Every finger joint of a prosthetic hand turns on a hardened pin of 2.99 mm, and this part lines the pin's hole in each of the joint's two aluminium ears. Measured from the ear's outer face, the ear is 2 mm thick, with a reamed 4.5 mm hole and a recess 6.5 mm wide and 0.45 mm deep at the outside; the next link's aluminium cheek swings 0.1 mm outside that face, and a pulley's liner turns 0.05 mm beyond the inner one. A 50 N backward push on a straight fingertip holds the joint still on its stop and puts 1,400 N on the pin, shared by both ears; while the joint swings, through up to 110°, the pin carries less than 300 N, up to four fifths of it on one ear, because the tendon pulls off centre. It runs greased but unsealed, indoors; 400 are needed a year.

Half of the 1,400 N lands here, on a hole only 2 mm deep, so the bore has to use all of that depth. At 2.05 mm long it carries 700 / (2.99 x 2.05) = 114 MPa, with the joint at rest on its stop: a third of the 350 MPa or so at which hard phosphor bronze yields. That would be too much for a swinging joint, where bronze bears some 40 MPa, but there the bush nearer the tendon carries less than 0.8 x 300 = 240 N, or 39 MPa, which is only just within that. A ball bearing this small would be dented.

The outside is 4.52 mm, a 0.02 mm press in the reamed hole, with a 0.15 mm chamfer to start it. The bore is 3.03 mm; even if the press closes it by the full 0.02 mm, the pin keeps 0.02 mm of play.

A flange of 6 x 0.5 mm drops into the recess and stops the bush at its depth. It stands 0.05 mm proud, so the cheek rubs on bronze and not on the aluminium ear, and the other end finishes flush with the inner face, clear of the pulley's liner. Bore, seat and flange are turned in one chucking, so they run true to each other.

CAD program (FreeCAD, mm):

```python
"""Joint bush."""

import FreeCAD as App
import Part
from FreeCAD import Vector

END_PLAY = 0.1
TIGHT, RUNNING = 0.02, 0.03  # a pressed bush or spigot is turned so much over size; play in a plain bearing

SLOT = 3.5
EAR = 5.5
PIN_D = 3

# A bronze bush, pressed into its seat up to its flange; z runs from the flange's outer face.
bore = PIN_D + RUNNING
seat = 4.5
length = EAR - SLOT + END_PLAY / 2
flange_d = 6
flange_t = 0.5


def rod(d, start, end):
    return Part.makeCylinder(d / 2, end - start, Vector(0, 0, start))


bush = rod(seat + TIGHT, 0, length)
top_edges = [e for e in bush.Edges if e.BoundBox.ZMin > length - 0.01]
bush = bush.makeChamfer(0.15, top_edges)
bush = bush.fuse(rod(flange_d, 0, flange_t)).removeSplitter()
bush = bush.cut(rod(bore, 0, length))

result = bush
Part.show(result)
```
